On our gantry's lifting axis the rails move and the guide blocks stand still. One plate ties the four blocks and the ball nut's housing to the fixed bracket. Datum: the plate's centre, on the face toward the blocks; z is up.

- Blocks, 34 mm wide, at y = ±43, z = ±39, each with four M4 on a 26 mm square.
- Nut housing, M5 at y = ±20, z = 1 and -17. Grease enters it at (-10, -9), inside an O-ring 4 x 1.5 let into the housing's face.
- Bracket, on the other face: M8 screws arriving at y = ±43, z = ±39, and 8 mm dowels at y = ±43, z = 0.

The worst load is 0.77 kN upright with 144 N m from side acceleration. The blocks must line up with each other, or the axis binds. The nut has to be greased from the plate's edge on the built machine. One per machine, 100 a year.

The tilting load works out at 144 N m / 78 mm = 1.85 kN, or 0.92 kN a block, so a solid plate of 6061-T6 carries it easily. The plate is milled to 136 x 128 x 24 mm and anodised.

Alignment comes from a lip, 3 mm high, along one edge. Two blocks are pushed against it before their screws are tightened, which lines them up without a gauge.

The thickness serves the joints. M8 screws from the bracket get 17 mm of thread, and the M4 and M5 heads sink below the bracket face. Halfway through runs a 5 mm grease bore, from an M6 nipple thread in the edge to a 3 mm outlet at (-10, -9). It passes 1 mm below the depth of the nut housing's counterbores and 2.5 mm beside a dowel hole.

Two reamed 8 mm holes place the plate on the bracket, so the module returns to the same spot after service.

CAD program (CadQuery, mm):

```python
"""Z slide. x = 0 is the ball screw's axis and x points from the plate to the blocks; the face toward them, the brief's datum, lies at x = -21."""

import cadquery as cq

# screws, by thread
CLEAR = {4: 4.5, 5: 5.5}
COUNTERBORE = {4: 8, 5: 10}
CORE = {6: 5}

G15_SCREW = 4
G15_HEIGHT = 28
G15_BLOCK_W = 34
G15_PATTERN = 26
GREASE_NIPPLE_D = 6  # thread, major diameter
Z_SEAT = 7
Z_GAUGE = 86
SLIDE_LIP = 3
SLIDE_L = 136
SLIDE_W = 128
SLIDE_T = 24
SLIDE_BLOCK = 39
Z_DOWEL_D = 8
GREASE_WAY_D, GREASE_WAY_Y, GREASE_WAY_Z = 3, -10, -9  # the outlet toward the nut's housing, y and z from the slide's middle
HOUSING_SCREW_Y = 20
HOUSING_SCREW_Z = (1, -17)
Z_BLOCK_X = Z_SEAT - G15_HEIGHT
SLIDE_X = Z_BLOCK_X - SLIDE_T


def grid(xs, ys):
    return [(x, y) for x in xs for y in ys]


def pair(half, middle=0):
    return (middle - half, middle + half)


def block_spots(centres):
    return [spot for x, y in centres for spot in grid(pair(G15_PATTERN / 2, x), pair(G15_PATTERN / 2, y))]


Z_BLOCKS = grid(pair(Z_GAUGE / 2), pair(SLIDE_BLOCK))

# plate, with the lip beside the blocks
lip_y = (Z_GAUGE + G15_BLOCK_W) / 2
lip = (
    cq.Workplane("XY")
    .box(SLIDE_LIP, SLIDE_W / 2 - lip_y, SLIDE_L, centered=(False, False, True))
    .translate((Z_BLOCK_X, lip_y, 0))
)
slide = (
    cq.Workplane("XY")
    .box(SLIDE_T, SLIDE_W, SLIDE_L, centered=(False, True, True))
    .translate((SLIDE_X, 0, 0))
    .union(lip)
)

# holes from the back; local x is -y, and these patterns are symmetric in y
back = cq.Workplane(cq.Plane(origin=(SLIDE_X, 0, 0), xDir=(0, -1, 0), normal=(-1, 0, 0)))
slide = (
    slide.copyWorkplane(back)
    # blocks
    .pushPoints(block_spots(Z_BLOCKS))
    .cboreHole(CLEAR[G15_SCREW], COUNTERBORE[G15_SCREW], 8.2)
    .copyWorkplane(back)
    # nut housing
    .pushPoints(grid(pair(HOUSING_SCREW_Y), HOUSING_SCREW_Z))
    .cboreHole(CLEAR[5], COUNTERBORE[5], 8.5)
    .copyWorkplane(back)
    # upright
    .pushPoints(Z_BLOCKS)
    .hole(8)
    .copyWorkplane(back)
    # dowels
    .pushPoints(grid(pair(Z_GAUGE / 2), [0]))
    .hole(Z_DOWEL_D)
)

# grease way and nipple from the side, outlet from the front
side = cq.Workplane("XZ", origin=(0, -SLIDE_W / 2, 0))
front = cq.Workplane("YZ", origin=(Z_BLOCK_X, 0, 0))
way_spot = (SLIDE_X + SLIDE_T / 2, GREASE_WAY_Z)
slide = (
    slide.copyWorkplane(side)
    .pushPoints([way_spot])
    .hole(CORE[GREASE_NIPPLE_D], SLIDE_W / 2 + GREASE_WAY_Y + 2)
    .copyWorkplane(side)
    .pushPoints([way_spot])
    .hole(GREASE_NIPPLE_D, 8)
    .copyWorkplane(front)
    .pushPoints([(GREASE_WAY_Y, GREASE_WAY_Z)])
    .hole(GREASE_WAY_D, SLIDE_T / 2)
)

result = slide
```
